This is the main shell of a hand-worked G 3/4 ball valve: 40 bar, tested at 60, -20 to 110 °C, 200,000 a year. Measure from the ball's centre, X along the pipe, Z up the stem.

- Pipe at +X: male G 3/4, 14 mm of thread. Spanners open to 35 mm.
- Cap at -X: M34 × 1, entering 7.5 mm; its 41 mm flange seats at X -17.5.
- Ball: 31 mm, entering from the cap's side.
- Seat: 25.7 mm outside, 19 inside, back at X 14, 0.15 mm free round its rim.
- Stem: 9.94 mm, entering from inside. Its 14 mm collar carries a washer whose top is at Z 17.1; above that a 9.5 × 1 O-ring.
- Packing: 13.8 × 10 × 2 mm, from Z 20.
- Gland: M15 × 1 from Z 23.5, 13.7 mm nose below; hexagon from Z 28.5, 19.6 mm over corners.
- Lever tab: 12 to 15 mm from the stem's axis, down to Z 22.5. Stop it at Y 0.5 on the -X side (open) and X 5 on the +Y side (shut), against 430 N.

Neck, stops and pipe end point in different directions, so I forge the body hot in CW617N brass, turn the bores and nickel plate it. The stop faces stay as forged.

The chamber is 33 mm, 1 mm clear of the ball all round. The belly outside it is 36.5 mm, which leaves 1.75 mm of wall: 6 MPa × 33 / 3.5 = 57 MPa at the test. A 31 mm hexagon leaves 2.3 mm over the pipe thread.

The seat's pocket is 26 mm, with a cone in front that leads the seat in. The cap's thread is 9 mm deep, so the flange lands before the thread runs out.

Up the neck, the bore steps with its contents: 14.4 mm for collar and washer, 11.5 mm for the O-ring, squeezing it by about a fifth, then a 10 mm land, 1.7 mm long, that guides the stem. The packing gets a plain 13.8 mm box below the gland's thread. The neck's face is at Z 27, so the gland can still be tightened.

CAD program (CadQuery, mm):

```python
"""Body."""

import cadquery as cq
from math import cos, radians, tan

EDGE = 0.4  # chamfer of machined edges
BLEND, ROUND = 1, 0.8  # radii of forged edges
DRAFT = 3
END_STOCK = 2
PIPE_D = 26.441
PIPE_CORE = 24.5
PIPE_THREAD, PORT_X, PORT_CONE = 15, 16, 20
HEX_AF, FACE_D, HEX_BEVEL = 31, 30.5, 20
COLLAR_D, BARREL_D, BELLY_D, WAIST_D = 41, 38.5, 36.5, 30.5
COLLAR_X, BARREL_X, BELLY_X, WAIST_X = -14.5, -7, 8.5, 14.5
JOINT_X, END_X, STEP, HEX_SLOPE = -17.5, 32.5, 1.5, 35
NECK_D, NECK_Z, RIM_CHAMFER = 18.5, 27, 0.5
LUG_W, LUG_REACH, LUG_Z, SPOT_D = 4, 14.5, 28.5, 21  # the neck is faced out to SPOT_D, into its lug
JOINT_D = 34
JOINT_THREAD = 9
CHAMBER_D, CHAMBER_X, POCKET_D, POCKET_X = 33, 7.5, 26, 14
RECESS_D, RECESS_Z = 14.4, 17.1  # for the stem's collar and thrust washer
SEAL_D, SEAL_Z, SEAL_LEAD = 11.5, 18.3, 0.3  # for the O-ring
STEM_BORE, PACKING_Z = 10, 20  # the stem's lower bearing; the gland is its upper one
BOX_D, BOX_Z = 13.8, 22.3  # plain box, deeper than the packing and narrower than the thread's crests
GLAND_D, GLAND_PITCH, NECK_THREAD = 15, 1, 4.5  # M15 x 1, full to its end
BORE = 19
LEAD_IN = 20
LEVER_T = 3
TAB_X = -15
TAB_OPEN_Y, TAB_SHUT_Y = 0.5, 5  # the tab's two stop edges


def rise(run, angle):
    return run * tan(radians(angle))


CONE_X = CHAMBER_X + (CHAMBER_D - POCKET_D) / 2
GLAND_CORE = GLAND_D - GLAND_PITCH


def pipe_end(floor, end):
    """Half section (along, radius) of a G 3/4 port: from the passage, over the end face, to the hexagon's bevel."""
    run_out, core, r = end - PIPE_THREAD, PIPE_CORE / 2, PIPE_D / 2
    return [(floor - rise(core - BORE / 2, PORT_CONE), BORE / 2), (floor, core), (run_out, core), (run_out, r), (end - EDGE, r),
            (end, r + EDGE), (end, FACE_D / 2), (end - rise(COLLAR_D - FACE_D / 2, HEX_BEVEL), COLLAR_D)]


def body_forging():
    collar, barrel, belly, waist, neck = (d / 2 for d in (COLLAR_D, BARREL_D, BELLY_D, WAIST_D, NECK_D))
    left, right = JOINT_X - END_STOCK, END_X + END_STOCK
    stop, lean, rim = TAB_SHUT_Y + rise(TAB_X + LEVER_T, DRAFT), rise(LUG_REACH, DRAFT), NECK_Z - RIM_CHAMFER

    slope = (  # the hexagon's corners slope down to the waist
        cq.Workplane("XY")
        .polyline([(WAIST_X - rise(waist, HEX_SLOPE), 0), (WAIST_X + rise(collar - waist, HEX_SLOPE), collar),
                   (right, collar), (right, 0)])
        .close()
        .revolve(360, (0, 0, 0), (1, 0, 0))
    )
    hexagon = (
        cq.Workplane(cq.Plane(origin=(0, 0, 0), xDir=(0, 0, 1), normal=(1, 0, 0)))
        .polygon(6, HEX_AF / cos(radians(30)))
        .extrude(right)
        .edges("|X").fillet(BLEND)
        .intersect(slope)
        .faces("%CONE").edges("not %LINE").fillet(ROUND)
    )

    profile = (
        cq.Sketch()
        .polygon([(left, 0), (left, collar), (COLLAR_X, collar), (COLLAR_X + STEP, barrel), (BARREL_X, barrel),
                  (BARREL_X + STEP, belly), (BELLY_X, belly), (BELLY_X + belly - waist, waist), (END_X, waist), (END_X, 0),
                  (left, 0)])
        .vertices(cq.selectors.BoxSelector((COLLAR_X - EDGE, 0, -1), (WAIST_X, COLLAR_D, 1)))
        .fillet(BLEND)
    )
    shell = cq.Workplane("XY").placeSketch(profile).revolve(360, (0, 0, 0), (1, 0, 0))
    waist_joint = cq.selectors.BoxSelector(
        (WAIST_X - EDGE, -COLLAR_D, -COLLAR_D), (WAIST_X + EDGE, COLLAR_D, COLLAR_D), boundingbox=True)
    forging = hexagon.union(shell).edges(waist_joint).fillet(ROUND)

    # the neck and its two stop lugs, which stay as forged
    lug = (-LUG_REACH / 2, TAB_OPEN_Y - LUG_W / 2)  # stop at open
    post = (
        cq.Sketch()
        .circle(neck)
        .push([lug]).rect(LUG_REACH, LUG_W).reset()
        .polygon([(stop, 0), (neck, 0), (neck - lean, LUG_REACH), (stop + lean, LUG_REACH), (stop, 0)])  # stop at shut
        .clean()
        .vertices(-cq.selectors.BoxSelector((0, -BLEND, -1), (collar, BLEND, 1)))
        .fillet(ROUND)
    )
    neck_root = cq.selectors.BoxSelector(
        (-LUG_REACH - 1, -neck - 1, 1), (neck + 1, LUG_REACH + 1, collar + 1), boundingbox=True)
    forging = (
        forging.union(cq.Workplane("XY").placeSketch(post).extrude(LUG_Z))
        .edges(neck_root).fillet(ROUND)
        .faces(">Z").edges().fillet(EDGE)
    )

    # above the rim stay only the open lug's head, a cone and the shut lug's draft
    rim_cone = (
        cq.Workplane("YZ")
        .polyline([(0, rim), (neck, rim), (0, rim + neck)]).close()
        .revolve(360, (0, 0, 0), (0, 1, 0))
    )
    lug_draft = (
        cq.Workplane("YZ", origin=(stop, 0, 0))
        .polyline([(0, rim), (LUG_REACH, rim), (0, rim + lean)]).close()
        .extrude(neck)
    )
    above = (
        cq.Workplane("XY", origin=(0, 0, rim))
        .circle(collar)
        .moveTo(*lug).rect(LUG_REACH, LUG_W)
        .extrude(LUG_Z)
        .cut(rim_cone)
        .cut(lug_draft)
    )

    mouths = (  # draft on the three mouths
        cq.Workplane("XZ", origin=((left + right) / 2, 0, 0))
        .rect(right - left, 2 * LUG_Z)
        .extrude(COLLAR_D, both=True, taper=DRAFT)
    )
    return forging.cut(above).intersect(mouths)


run_out, r = JOINT_X + JOINT_THREAD, JOINT_D / 2
recess, seal, stem, box, gland, spot = (d / 2 for d in (RECESS_D, SEAL_D, STEM_BORE, BOX_D, GLAND_D, SPOT_D))

# joint face and port
turned = (
    cq.Workplane("XY")
    .polyline([(JOINT_X, COLLAR_D), (JOINT_X, r + EDGE), (JOINT_X + EDGE, r), (run_out, r), (run_out, CHAMBER_D / 2),
               (CHAMBER_X, CHAMBER_D / 2), (CONE_X, POCKET_D / 2), (POCKET_X, POCKET_D / 2), (POCKET_X, BORE / 2),
               *pipe_end(PORT_X, END_X)])
    .close()
    .revolve(360, (0, 0, 0), (1, 0, 0))
)

# the neck's face
neck_bore = (
    cq.Workplane("YZ")
    .polyline([(0, 0), (recess, 0), (recess, RECESS_Z), (seal + rise(SEAL_LEAD, LEAD_IN), RECESS_Z), (seal, RECESS_Z + SEAL_LEAD),
               (seal, SEAL_Z), (stem, SEAL_Z), (stem, PACKING_Z), (box, PACKING_Z), (box, BOX_Z),
               (GLAND_CORE / 2, NECK_Z - NECK_THREAD), (gland, NECK_Z - NECK_THREAD), (gland, NECK_Z), (spot, NECK_Z),
               (spot, LUG_Z), (0, LUG_Z)])
    .close()
    .revolve(360, (0, 0, 0), (0, 1, 0))
)

result = body_forging().intersect(turned).cut(neck_bore)
```
